- Keeps 35 loose valve balls in a carton gripper's suction plate, and lets air past them.
- Datum: centre of the plate's underside, x along its long side.
- Plate above: 350 × 240, with Ø6 pockets on a 44 mm grid, seven along x and five across. Each holds a Ø5 plastic ball that must be free to rise.
- Beside each pocket, 8 mm toward +x, is a Ø0.5 bleed hole that must stay open.
- Foam below: glued on, with a Ø28 hole centred on each pocket. Nothing may stick out into the foam's glued face.
- Ten plate screws with Ø9 heads at (0, ±112), (±110, ±112) and (±167, ±59.5) are removed with the foam in place.
- Needed: 1,000 a year.

A round hole under a ball would be closed by the ball lying on it. So each pocket gets a slot, 2.5 wide and 13.5 long. The ball rests on its two edges while air passes at the ends. The same slot runs on over the bleed hole, so one opening serves both, and it stays inside the foam's Ø28 hole.

The film is 0.5 mm PET. A Ø5 ball sinks 0.33 mm into a 2.5 mm slot, so it doesn't stand out below.

Ten Ø9.5 holes let the plate's screws and their heads through.

Outline, slots and holes all go straight through, so the film is cut in one stroke on a steel-rule die. A transfer tape, laminated to its upper face beforehand, holds it to the plate without screws. Adhesive on a slot's edges would hold the ball down, so the tape first gets a Ø8 hole for each Ø6 pocket, and the balls lie on bare PET.

CAD program (FreeCAD, mm):

```python
"""Ball screen. Each ball lies on a slot, which also leaves the bleed hole open.
The film's underside, toward the foam, is on z = 0; the plate's underside, the brief's datum, is at z = 0.5."""

import FreeCAD as App
import Part
from FreeCAD import Vector

PAD = (350, 240, 31)
PAD_CORNER = 4
PAD_SCREW_INSET = 8
PAD_WEB = 3
PAD_BAY_Y = (-58, 58)  # the screws at the short edges stand half of PAD_WEB outside these
FOAM_KEY_D = 9.5
SUCTION_GRID = (7, 5)
SUCTION_PITCH = 44
BLEED_X = 8
SCREEN_T, SCREEN_SLOT_W, SCREEN_SLOT_X = 0.5, 2.5, (-3, BLEED_X)  # keeps the balls in
PAD_WEBS_X = (-110, 0, 110)  # the screws along the long edges
PAD_WEBS_Y = PAD_BAY_Y[0] - PAD_WEB / 2, PAD_BAY_Y[1] + PAD_WEB / 2


def pad_screws():
    """The ten plate screws, round the edge."""
    x, y = PAD[0] / 2 - PAD_SCREW_INSET, PAD[1] / 2 - PAD_SCREW_INSET
    return [(a, side * y) for a in PAD_WEBS_X for side in (1, -1)] + [(side * x, b) for b in PAD_WEBS_Y for side in (1, -1)]


def suction_points():
    nx, ny = SUCTION_GRID
    return [((i - (nx - 1) / 2) * SUCTION_PITCH, (j - (ny - 1) / 2) * SUCTION_PITCH) for i in range(nx) for j in range(ny)]


def slot(x1, x2, y, width, height):
    """A slot along x, with its end centres at x1 and x2."""
    r = width / 2
    edges = [
        Part.LineSegment(Vector(x1, y - r, 0), Vector(x2, y - r, 0)).toShape(),
        Part.Arc(Vector(x2, y - r, 0), Vector(x2 + r, y, 0), Vector(x2, y + r, 0)).toShape(),
        Part.LineSegment(Vector(x2, y + r, 0), Vector(x1, y + r, 0)).toShape(),
        Part.Arc(Vector(x1, y + r, 0), Vector(x1 - r, y, 0), Vector(x1, y - r, 0)).toShape(),
    ]
    return Part.Face(Part.Wire(edges)).extrude(Vector(0, 0, height))


near, far = SCREEN_SLOT_X
screen = Part.makeBox(PAD[0], PAD[1], SCREEN_T, Vector(-PAD[0] / 2, -PAD[1] / 2, 0))
screen = screen.makeFillet(PAD_CORNER, [e for e in screen.Edges if e.BoundBox.ZLength > SCREEN_T / 2])

holes = [slot(x + near, x + far, y, SCREEN_SLOT_W, SCREEN_T) for x, y in suction_points()]
holes += [Part.makeCylinder(FOAM_KEY_D / 2, SCREEN_T, Vector(x, y, 0)) for x, y in pad_screws()]

result = screen.cut(holes)
Part.show(result)
```
